This cover closes the front of a robot's round body, 202 mm in radius, over its cameras, between heights of 480 and 1,044 mm. Lamp openings begin 119 mm to each side. In mm from the body's axis: pilot holes for 2.9 screws wait behind it at 100 to the side, 190 forward, height 714, and at 72 to the side, height 535; a 20 mm lens reaches 227 forward at 905, with a bezel's 23.8 spigot just ahead of it; a depth camera's upright window, 82.5 × 12.5, reaches 215.5 forward at 661. A separate brow lies over its top, with a conical inner face leaning back 22°, of 234 radius at 981, and a stop button's cup, 61 wide, goes through at 1,026. A 60 GHz radar looks out through the face at 822, and keeps the lamps off while a person is near. UV-C strikes its flanks; 300 a year.

A shallow shell over half a metre tall suits thermoforming at 300 a year. I use 3 mm ASA with grey barrier paint against the UV-C. The paint must hold no metal flake, which would blind the radar.

- The flanks draft by 14°, which releases the part easily. Where they meet the body the door is about 210 mm wide, inside the lamp openings.
- The face is crowned to a 320 mm radius and leans 3.2°, so it stands out most at the top, where the camera reaches furthest. That curve also stiffens it.
- The top follows a 22° cone, so the brow lies close on it.
- The rim is routed to a 202.2 mm radius and follows the body 0.2 mm off its skin.
- Openings are routed from the front: 24 mm for the bezel, an 84 × 14 mm slot for the depth camera, and a 66 mm notch, open upward, for the stop button's cup.
- Four 3.2 mm holes take the screws. A groove 0.4 mm deep crosses the face.

The part in CadQuery (millimetres):

```python
"""Door. The origin lies on the body's axis at a height of 470, 10 below the door's lower edge; -y points forward."""

import math
import cadquery as cq

WALL = 3  # covers
BASE_R = 250
BODY_R = 202
BODY_TOP = 1085
DOOR_BACK_Y, DOOR_W, DOOR_Z, DOOR_TOP, DOOR_CORNER, DOOR_DRAFT = -160, 216, 470, 1044, 92, 14  # outline where the flanks start
DOOR_FACE, DOOR_FACE_Z, DOOR_LEAN, DOOR_CROWN, DOOR_ROUND = 236, 980, 3.2, 320, 6
DOOR_SEAT_R = BODY_R + 0.2
BROW_R, BROW_Z, BROW_LEAN, BROW_T = 238, 981, 22, 3.5
STOP_NOTCH_W, STOP_NOTCH_Z = 66, 1022
CAMERA_Z = 905
CAMERA_HOLE = 24
DEPTH_Z, DEPTH_SLOT_W, DEPTH_SLOT_L = 661, 14, 84
DOOR_SEAM_Z, DOOR_SEAM_R, DOOR_SEAM_DEPTH = 790, 2, 0.4
LUG_Z = 714
LUG_Y = -190
FOOT_Z = 535
FOOT_SCREW_X = 72
CLEAR = {2.9: 3.2, 3: 3.4, 3.5: 3.8, 4: 4.5, 5: 5.5, 6: 6.6, 8: 8.5, 10: 10.5}
SIDES = (-1, 1)


def cos(degrees):
    return math.cos(math.radians(degrees))


def tan(degrees):
    return math.tan(math.radians(degrees))


def around(azimuth, r=0):
    """A place at that azimuth, whose z points outward."""
    return (
        cq.Location((0, 0, 0), (0, 0, 1), azimuth)
        * cq.Location((0, -r, 0))
        * cq.Location((0, 0, 0), (1, 0, 0), 90)
    )


def door_depth(z):
    """How far the middle of the door's face stands from the body's axis; z is a height above the floor."""
    return DOOR_FACE - (DOOR_FACE_Z - z) * tan(DOOR_LEAN)


def brow_radius(z, wall=0.0):
    return BROW_R - (z - BROW_Z) * tan(BROW_LEAN) - wall / cos(BROW_LEAN)


def crown(z):
    """A place on the axis of the door's crowned face, square behind the middle of that face at a height."""
    return (
        cq.Location((0, -door_depth(z), z - DOOR_Z))
        * cq.Location((0, 0, 0), (1, 0, 0), DOOR_LEAN)
        * cq.Location((0, DOOR_CROWN, 0))
    )


def is_sharp(edge):
    """Whether an edge runs around the face or along the cone on top."""
    middle, box = edge.positionAt(0.5), edge.BoundingBox()
    if middle.y >= DOOR_BACK_Y - 1:
        return False
    return box.ylen < 0.7 * edge.Length() + 1 or (middle.z > BROW_Z - DOOR_Z and box.zlen > 20)


def pod(wall):
    """What stands out in front, from the door's foot: drafted flanks, a crowned and leaning face, a cone on top, and rounded edges."""
    low, high = -20, BODY_TOP + 60 - DOOR_Z
    margin = wall / cos(DOOR_DRAFT)
    half = DOOR_W / 2 - margin
    flat = DOOR_W / 2 - DOOR_CORNER
    flanks = (
        cq.Workplane("XZ", origin=(0, DOOR_BACK_Y, 0))
        .moveTo(-half, high + 40)
        .lineTo(-half, DOOR_CORNER)
        .tangentArcPoint((-flat, margin), relative=False)
        .lineTo(flat, margin)
        .tangentArcPoint((half, DOOR_CORNER), relative=False)
        .lineTo(half, high + 40)
        .close()
        .extrude(90, taper=DOOR_DRAFT)
    )
    face = (
        cq.Workplane(cq.Plane(crown(DOOR_FACE_Z)))
        .transformed(rotate=(0, 0, 90))
        .cylinder(1400, DOOR_CROWN - wall)
    )
    cone = [(brow_radius(DOOR_Z + z, BROW_T + wall), z) for z in (low, high)]
    brow = (
        cq.Workplane("YZ")
        .polyline([(0, low), *cone, (0, high)])
        .close()
        .revolve(360, (0, 0, 0), (0, 1, 0))
    )
    return flanks.intersect(face).intersect(brow).edges().filter(is_sharp).fillet(DOOR_ROUND - wall)


FLANK_X = DOOR_W / 2 + (LUG_Y - DOOR_BACK_Y) * tan(DOOR_DRAFT)
FOOT_TURN = math.degrees(math.asin(FOOT_SCREW_X / DOOR_CROWN))
DOOR_SCREWS = [  # on the door's outside, in its coordinates
    *[cq.Location((s * FLANK_X, LUG_Y, LUG_Z - DOOR_Z)) * around(s * (90 - DOOR_DRAFT)) for s in SIDES],
    *[crown(FOOT_Z) * around(s * FOOT_TURN, DOOR_CROWN) for s in SIDES]]
BEZEL_SEAT = crown(CAMERA_Z) * around(0, DOOR_CROWN)
DOOR_SEAM_PATH_R = DOOR_CROWN + DOOR_SEAM_R - DOOR_SEAM_DEPTH

above = cq.Workplane("XY", origin=(0, 0, DOOR_TOP - DOOR_Z)).box(
    2 * BASE_R, 2 * BASE_R, BODY_TOP, centered=(True, True, False)
)
seat = cq.Workplane("XY").transformed(rotate=(0, 0, 90)).cylinder(1400, DOOR_SEAT_R)
slots = (
    cq.Workplane("XZ")
    .moveTo(0, DEPTH_Z - DOOR_Z)
    .slot2D(DEPTH_SLOT_L, DEPTH_SLOT_W, 90)
    .moveTo(0, DOOR_TOP - DOOR_Z)
    .slot2D(2 * (DOOR_TOP - STOP_NOTCH_Z) + STOP_NOTCH_W, STOP_NOTCH_W, 90)
    .extrude(BASE_R)
)
door = pod(0).cut(pod(WALL)).cut(above).cut(seat).cut(slots)

door = door.cut(cq.Workplane(cq.Plane(BEZEL_SEAT)).circle(CAMERA_HOLE / 2).extrude(-2 * WALL))
for screw in DOOR_SCREWS:
    door = door.cut(cq.Workplane(cq.Plane(screw)).circle(CLEAR[2.9] / 2).extrude(-2 * WALL))

door = door.cut(cq.Solid.makeTorus(DOOR_SEAM_PATH_R, DOOR_SEAM_R).moved(crown(DOOR_SEAM_Z)))

result = door
```
